A pump's steel barrel is rolled inward at its foot to hold it on a plastic base. The rolled part looks rough, and this piece hides it.
- Datum: the barrel's lower end, which stands on a flat shoulder 33 mm across.
- The barrel is 32.0 mm outside plus a 0.06 mm paint coat. Rolling narrows it to 30.2 mm up to a height of 2.1 mm; it is full size again from 3.4 mm.
- The piece comes down over the barrel from its top, 494 mm up, and must then stay put by itself.
- Two wire legs pass beside it, 41.5 mm apart inside.
- It carries no load; it lives in a damp shed.
- 200,000 are needed a year.

With no load to carry, this can be a plain ring pressed on the barrel. Acetal suits it: it slides down the paint, keeps its spring and doesn't rust. It is moulded, parted at its lower face.

The bore is 31.92 mm against 32.12 mm over the paint, so it stretches by 0.2 mm, or 0.6%. That is about 17 MPa in acetal, well below its yield. The bore opens by 0.3 mm a side over the lowest millimetre, to start it on the barrel.

A height of 4.5 mm covers the rolled part and leaves 1.1 mm on the full diameter. So short a seat could sit askew, so the ring is pushed down until the base's shoulder squares it. Outside it is 36 mm, a wall of 2 mm, which clears the wire legs by nearly 3 mm a side.

The part in FreeCAD (millimetres):

```python
"""Foot ring."""

import FreeCAD as App
import Part
from FreeCAD import Vector

BARREL_D = 32
RING_D, RING_H = 36, 4.5

r, bore = RING_D / 2, BARREL_D / 2 - 0.04
profile = Part.makePolygon([
    Vector(bore + 0.3, 0, 0),
    Vector(r, 0, 0),
    Vector(r - 0.1, 0, RING_H),
    Vector(bore, 0, RING_H),
    Vector(bore, 0, 1),
    Vector(bore + 0.3, 0, 0),
])
ring = Part.Face(profile).revolve(Vector(0, 0, 0), Vector(0, 0, 1), 360)

top_edges = [
    e for e in ring.Edges
    if isinstance(e.Curve, Part.Circle) and abs(e.Curve.Center.z - RING_H) < 1e-4
]
outer_edge = max(top_edges, key=lambda e: e.Curve.Radius)
ring = ring.makeFillet(0.8, [outer_edge])

result = ring
Part.show(result)
```
